- Holds a lidar at the front of a mobile robot's base. Datum: x ahead of the base's centre, y from the centreline.
- Two M5 screws at (125, ±13) clamp it between 12 mm posts and spacers, in a gap of 4 mm.
- The lidar stands at (160, 0). Its body is 38 mm square, and its ears lie 6 mm above its underside. The ears must rest on the plate's top, with M3 screws at (160, ±24).
- Two ribs of the front panel end at x = 186.4, between y = 27 and 33 on each side. In a collision they push back with 100 N each.
- A rocking part lies behind x = 115 and beyond y = ±38, and moves 1.5 mm.
- Dry interior. 100 a year.

The lidar's ears sit 6 mm up its body, so the body has to sink through the plate. I cut a 39 mm square window, which leaves 0.5 mm all round. The M3 threads go straight into the steel beside it, and the 4 mm clamping gap gives them eight turns.

The outline runs from x = 118 to 186 and is 64 mm wide. That keeps 3 mm from the rocking part behind and 0.4 mm from the ribs ahead. A knock closes the front gap, and the plate takes it before the lidar does.

The ribs meet the plate in line with the 12.5 mm strips beside the window. At the M3 hole, 9.5 x 4 mm remain, so 100 N gives 2.6 MPa of direct compression.

Mild steel is laser-cut, tapped and zinc-plated. It needs no bend.

The model, in build123d:

```python
"""Sensor plate. Clamped on the front posts, it reaches out ahead of them and holds the lidar sunk in its window."""

from build123d import *

CASTER_T = 4
POST_FRONT = (125, 13)
LIDAR_AT = (160, 0)
LIDAR_SIZE = (38, 38, 16)
SENSOR_BACK, SENSOR_FRONT, SENSOR_W = 118, 186, 64
EAR = 4
CLEAR = {3: 3.4, 4: 4.5, 5: 5.5, 6: 6.6, 10: 10.5}
UP = (0, 0, 1)
AHEAD = (1, 0, 0)
LEFT = (0, 1, 0)
HANGS = (Align.CENTER, Align.CENTER, Align.MAX)
SIDES = (1, -1)


def both(*places):
    return [(x, side * y) for x, y in places for side in SIDES]


def shifted(places, dx, dy=0):
    return [(x + dx, y + dy) for x, y in places]


def on(z, places):
    return [(x, y, z) for x, y in places]


def at(point, way=UP, x=None):
    """The place at a point whose Z points that way."""
    return Plane(point, x_dir=x or (LEFT if abs(way[0]) > 0.9 else AHEAD), z_dir=way).location


def level(z):
    return Plane.XY.offset(z)


def holes(points, way, d, depth):
    """Plain holes into the face that looks that way."""
    with Locations(*[at(p, way) for p in points]):
        Cylinder(d / 2, depth, align=HANGS, mode=Mode.SUBTRACT)


def rounded(plane, length, width, radius, centre=(0, 0)):
    with BuildSketch(plane) as sketch:
        with Locations(centre):
            RectangleRounded(length, width, radius)
    return sketch.sketch


LIDAR_SCREWS = both((0, LIDAR_SIZE[1] / 2 + EAR + 1))
SENSOR_SCREWS = shifted(LIDAR_SCREWS, *LIDAR_AT)

with BuildPart() as part:
    extrude(rounded(level(0), SENSOR_FRONT - SENSOR_BACK, SENSOR_W, 3, ((SENSOR_FRONT + SENSOR_BACK) / 2, 0)), CASTER_T)
    extrude(rounded(level(0), LIDAR_SIZE[0] + 1, LIDAR_SIZE[1] + 1, 2, LIDAR_AT), CASTER_T, mode=Mode.SUBTRACT)
    holes(on(CASTER_T, both(POST_FRONT)), UP, CLEAR[5], CASTER_T)
    holes(on(CASTER_T, SENSOR_SCREWS), UP, 3, CASTER_T)

result = part.part
```
